Two doors close the bottle bay of a laboratory cabinet, 400 doors a year. Each carries a glass pane of 224 x 488 x 4 mm, 1.1 kg, through which the bottles are seen. A plastic bezel, 254 x 524 outside, is glued on the front face round the window. Its opening leaves room for 297 x 554. Two hinge leaves lie on its front face, 208 above and below mid-height; their pin stands 3.5 in front of that face and 1.5 outside the hinge edge. Each leaf reaches 19.5 in from that edge and has two M4 studs, 10 in from the edge and 10 above and below the leaf's middle. A 20 N magnet meets the back of the front sheet, 8 above the lower edge and 28 from the free edge. With the door open at 100°, a bottle is pulled straight out past the hinge edge, its flank 13.5 inboard of the pin. The bottles stand between 19.5 above the door's lower edge and 39.5 below its upper edge. A pull handle with two M4 screws 110 apart goes near the free edge. Solvent splashes are wiped off.

A magnet that pulls on the door's own sheet asks for magnetic steel, so this is 1.5 mm DC01, laser cut, folded and powder coated; 304 would not hold. The door is 294 x 550. Three edges turn back by 15 mm for stiffness. The hinge edge turns back by only 8.5, which lets the bottle pass with about 2 mm to spare; 15 would foul it. The top and bottom edges can keep their 15, as they lie above and below the bottles. The window is 212 x 476, so the pane bears on 6 mm of sheet all round, and 41 mm of sheet is left at each side. The bezel covers 21 of it; the other 20 take the handle and, with 0.5 to spare, the hinge leaves. Four holes at ±70 and ±252 take pressed studs for the pane's clamping strips. The handle's two holes lie 9 mm from the free edge, where a pull has the longest lever against the hinges.

CAD program (CadQuery, mm):

```python
"""Door, about the middle of its front face: x toward the hinge edge, z toward the user. DOOR_X, LEAF_STUD_X and HANDLE_X are measured from the cabinet's middle."""

from math import cos, radians, sin
import cadquery as cq

SIDES = (-1, 1)

M4_D = 4
M4_CLEAR = 4.5
SHEET = 1.5
BEND = 1.5
DOOR_W = 294
DOOR_H = 550
DOOR_T = 15
DOOR_X = 149
DOOR_HEEL = 8.5  # the flange at the hinges lets the outer bottles past the open door
WINDOW = (212, 476)
STUD_X = 70
STUD_Z = 252
HINGE_Z = 208
LEAF_STUD_X = 286
LEAF_STUD_Z = 10
HANDLE_L = 118
HANDLE_T = 8
HANDLE_X = 11
HANDLE_HOLE = (HANDLE_L - HANDLE_T) / 2


def polar(r, angle, centre=(0, 0)):
    return centre[0] + r * cos(radians(angle)), centre[1] + r * sin(radians(angle))


def flange(root, out, width, leg, t=SHEET, r=BEND, wider=BEND - 0.25):
    """A flange folded back from the edge of the flat. root: the middle of that edge on the inside face; out: the way the flat runs; leg: outside length."""
    plane = cq.Plane(origin=root, xDir=out, normal=(-out[1], out[0], 0))
    bend = (
        cq.Workplane(plane)
        .moveTo(0, 0)
        .threePointArc(polar(r, -45, (0, r)), (r, r))
        .lineTo(r + t, r)
        .threePointArc(polar(r + t, -45, (0, r)), (0, -t))
        .close()
        .extrude(width / 2, both=True)
    )
    wall = (
        cq.Workplane(plane)
        .polyline([(r, r), (r + t, r), (r + t, leg - t), (r, leg - t)])
        .close()
        .extrude(width / 2 + wider, both=True)
    )
    return bend.union(wall)


GLAZING_STUDS = [(x * STUD_X, y * STUD_Z) for x in SIDES for y in SIDES]
LEAF_STUDS = [(LEAF_STUD_X - DOOR_X, side * HINGE_Z + end * LEAF_STUD_Z) for side in SIDES for end in SIDES]
DOOR_HANDLE_SCREWS = [(HANDLE_X - DOOR_X, side * HANDLE_HOLE) for side in SIDES]

FLAT_W = DOOR_W - 2 * (BEND + SHEET)
FLAT_H = DOOR_H - 2 * (BEND + SHEET)

door = (
    cq.Workplane("XY")
    .rect(FLAT_W, FLAT_H)
    .extrude(-SHEET)
    .union(flange((-FLAT_W / 2, 0, -SHEET), (-1, 0, 0), FLAT_H, DOOR_T))
    .union(flange((FLAT_W / 2, 0, -SHEET), (1, 0, 0), FLAT_H, DOOR_HEEL))
    .union(flange((0, -FLAT_H / 2, -SHEET), (0, -1, 0), FLAT_W, DOOR_T))
    .union(flange((0, FLAT_H / 2, -SHEET), (0, 1, 0), FLAT_W, DOOR_T))
)

window = cq.Workplane("XY").rect(*WINDOW).extrude(-SHEET).edges("|Z").fillet(2)
studs = cq.Workplane("XY").pushPoints(GLAZING_STUDS).circle(M4_D / 2).extrude(-SHEET)
screws = cq.Workplane("XY").pushPoints(LEAF_STUDS + DOOR_HANDLE_SCREWS).circle(M4_CLEAR / 2).extrude(-SHEET)

result = door.cut(window).cut(studs).cut(screws)
```
